Design the mount that holds a standard servo on its side between two decks of a small robot. The servo drives a wheel directly. Four are needed a year, and left and right should be the same piece.

Datum: the middle of the servo's case, on the plane where its ears bear; y is up and z points to the wheel.
- Servo: case 40.4 x 20 mm, reaching 26.7 behind the ears. The ears are 54.5 long, with M3 screws on 49.5 x 10. A lead's strain relief stands 3 mm proud of one end, from 20.7 to 24.7 behind the ears.
- Deck faces at y = -12.6 and +12.4. Each has M3 screw holes at x = ±25, z = -10.5, and slots 6.2 x 3.2 mm centred at x = ±25, z = -1.3, through 1.9 mm of sheet.
- Loads: 7.4 N upward at the wheel, 20.6 mm outboard of the ears, and 0.24 N m of stall torque.
- The servo must come out without cutting its lead.

The lead's relief decides the shape. In a closed frame the servo would have to pass through endways, and the relief would catch. So this is a fork, open at the top: the servo drops in, and the relief passes behind the 14.6 mm deep body with 6.1 mm to spare.

The slot is 41 mm wide, 0.3 mm clear a side, with a small lead-in at its mouth and a 2.3 mm floor. Each arm is 9.2 mm wide. That leaves at least 2 mm of plastic round the 4 mm holes for heat-set M3 inserts, which outlast threads cut in plastic. Tabs 1.6 mm long at both ends of each arm locate the fork in the decks.

The wheel load makes 7.4 x 20.6 = 152 N mm. Over the 10 mm between screw rows that is about 15 N on a pair. I print it in PETG on the face that takes the ears, so the layers run round the fork. It is symmetrical, so it serves both sides.

CAD program (build123d, mm):

```python
"""Servo bracket. A fork between the lower decks; the servo drops in from above, clear of its lead. Its ears bear on z = 0, y is up."""

from build123d import *

DOWN = (Align.CENTER, Align.CENTER, Align.MAX)
SIDES = (-1, 1)  # left, right
FREE = 0.3
LEAD_IN = 0.5
INSERT_D = 4.0
INSERT_HOLE_L = 6.5
SERVO_L = 40.4
SERVO_W = 20
SERVO_PITCH = (49.5, 10)
SERVO_Y = 33  # from the middle plane to the ears
WHEEL_D = 60
AXLE_Z = WHEEL_D / 2
DECK_T = 1.9
DECK_GAP, CLEARANCE = 25, 15.5
DECK_Z = [CLEARANCE + k * (DECK_T + DECK_GAP) for k in range(3)]
DECK_TOP = [z + DECK_T for z in DECK_Z]
BRACKET_L, BRACKET_DEEP = 59.4, 14.6
BRACKET_WINDOW = (SERVO_L + 2 * FREE, SERVO_W + 2 * FREE)
BRACKET_SCREW = (25, 22.5)  # from the deck's middle
BRACKET_TAB = (5.6, 2.6, 1.6)  # at both ends of each post, into the decks


def facing(origin, z_dir, x_dir=None):
    return Plane(origin, x_dir=x_dir, z_dir=z_dir).location


BRACKET_Y = (DECK_TOP[0] - AXLE_Z, DECK_Z[1] - AXLE_Z)  # its lower and upper face, from the axle
BRACKET_EAR_HOLES = [Pos(i * SERVO_PITCH[0] / 2, j * SERVO_PITCH[1] / 2) for i in SIDES for j in SIDES]
BRACKET_DECK_HOLES = [facing((i * BRACKET_SCREW[0], y, BRACKET_SCREW[1] - SERVO_Y), (0, j, 0)) for j, y in zip(SIDES, BRACKET_Y) for i in SIDES]

tab_l, tab_w, tab_h = BRACKET_TAB
half, floor, top = BRACKET_WINDOW[0] / 2, -BRACKET_WINDOW[1] / 2, BRACKET_Y[1]
with BuildPart() as bracket:
    with Locations((0, sum(BRACKET_Y) / 2, 0)):
        Box(BRACKET_L, DECK_GAP, BRACKET_DEEP, align=DOWN)
        with GridLocations(2 * BRACKET_SCREW[0], 1, 2, 1):
            Box(tab_l, DECK_GAP + 2 * tab_h, tab_w, align=DOWN)
    ends = bracket.edges().filter_by(Axis.Z).group_by(Axis.Y)
    chamfer(ends[0] + ends[-1], LEAD_IN)
    with BuildSketch():
        Polygon((0, floor), (half, floor), (half, top - LEAD_IN), (half + LEAD_IN, top), (0, top), align=None)
        mirror(about=Plane.YZ)
    extrude(amount=-BRACKET_DEEP, mode=Mode.SUBTRACT)
    with Locations(*BRACKET_EAR_HOLES, *BRACKET_DECK_HOLES):
        Cylinder(INSERT_D / 2, INSERT_HOLE_L, align=DOWN, mode=Mode.SUBTRACT)

result = bracket.part
```
